This plate is the floor of a six-rotor drone and shares out its battery current. Measured from its centre, six arm roots stand on it every 60 degrees from 0; each is held from below by two M2.5 screws at 97.5 mm radius, 7.5 mm either side of the arm's axis. Full thrust puts about 21 N into the plate at each arm, in its plane.

The battery lead arrives on the 180 degree side and needs a tie near x = -35, y = -38 mm. Six feeds leave near 82 mm radius; together they draw 47 A, with 72 A peaks. A receiver is taped on at x = 50, y = -2 mm, over an area of 18 x 22 mm. The battery hangs 4 mm above the plate, and the floor is 1.4 mm below it. The drone flies in dry weather, and 3,000 plates are needed a year.

The plate has to be both frame and conductor, so I make it as a 1.6 mm FR4 circuit panel, etched and routed. Copper on its faces replaces a wiring harness, and the arm forces lie in its plane, where thin sheet is stiff.

Six tabs reach 101.5 mm from the centre, which leaves 4 mm from each screw's centre to the tab's end. The screw holes are 2.7 mm for M2.5. Six windows take out weight between the arms. They leave spokes over 26 mm wide, which hold the receiver and the battery lead's solder joints, and an outer ring about 15 mm wide, so current can reach the feeds round the outside as well.

A 3 mm hole at x = -28.5, y = -38 mm takes the tie for the battery lead. Two pairs of 3 mm slots and six more 3 mm holes complete the plate. Everything is a through-cut, so one routing and drilling pass forms it.

The part in build123d (millimetres):

```python
"""Lower plate."""

from math import cos, radians, sin
from build123d import *

ARM_ANGLES = (60, 120, 180, 240, 300, 0)  # rotors 1 to 6; the odd ones turn anticlockwise
PLATE_T = 1.6
SCREW_Y = 7.5
SCREW_HOLE = 2.7
LOWER_SCREW_R = 97.5
DECK_HOLE = 3
DECK_SLOT_W = 3
LOWER_EDGE = ((101.5, 11.5, 1.5), (77.7, 14.5, 12))
STAR = ((31, 2.5, 2), (44, 5, 12), (56.5, 14.5, 2), (60, 11, 2), (48, 0, 6))
GEAR_HOLES = ((24, -68), (-24, 68))
LOWER_TURN, LOWER_HOLE_PITCH, LOWER_SLOTS = 30, (110, 70), ((7, 53), (20.5, 39))  # four holes, and two pairs of slots (offset, length), on an axis between two arms
TIE_HOLE = (-28.5, -38)  # for the tie round the battery lead


def turned(x, y, angle):
    a = radians(angle)
    return x * cos(a) - y * sin(a), x * sin(a) + y * cos(a)


def both_sides(corners):
    """A closed outline from its corners on one side of the X axis."""
    return [*corners, *((x, -y, r) for x, y, r in reversed(corners) if y)]


def rounded(corners):
    """A face through corners (x, y, radius)."""
    with BuildSketch(mode=Mode.PRIVATE) as outline:
        Polygon(*(c[:2] for c in corners), align=None)
        for x, y, r in corners:
            fillet(outline.vertices().sort_by_distance((x, y, 0))[0], r)
    face = outline.sketch.face()
    return face if face.normal_at().Z > 0 else -face


def six_fold(corners):
    return [(*turned(x, y, angle), r) for angle in sorted(ARM_ANGLES) for x, y, r in corners]


def screw_places(radius):
    return [turned(radius, y, angle) for angle in ARM_ANGLES for y in (-SCREW_Y, SCREW_Y)]


def lower_holes():
    return [*GEAR_HOLES, *(turned(i * LOWER_HOLE_PITCH[0] / 2, j * LOWER_HOLE_PITCH[1] / 2, LOWER_TURN) for i in (-1, 1) for j in (-1, 1))]


outline = rounded(six_fold([*((x, -y, r) for x, y, r in reversed(LOWER_EDGE)), *LOWER_EDGE]))
star = rounded(both_sides(STAR))
with BuildPart() as plate:
    with BuildSketch():
        add(outline)
        with PolarLocations(0, 6, 30):
            add(star, mode=Mode.SUBTRACT)
        for across, length in LOWER_SLOTS:
            with PolarLocations(across, 2, LOWER_TURN + 90):
                SlotOverall(length, DECK_SLOT_W, rotation=90, mode=Mode.SUBTRACT)
    extrude(amount=PLATE_T)
    with Locations(*lower_holes(), TIE_HOLE):
        Hole(DECK_HOLE / 2)
    with Locations(*screw_places(LOWER_SCREW_R)):
        Hole(SCREW_HOLE / 2)

result = plate.part
```
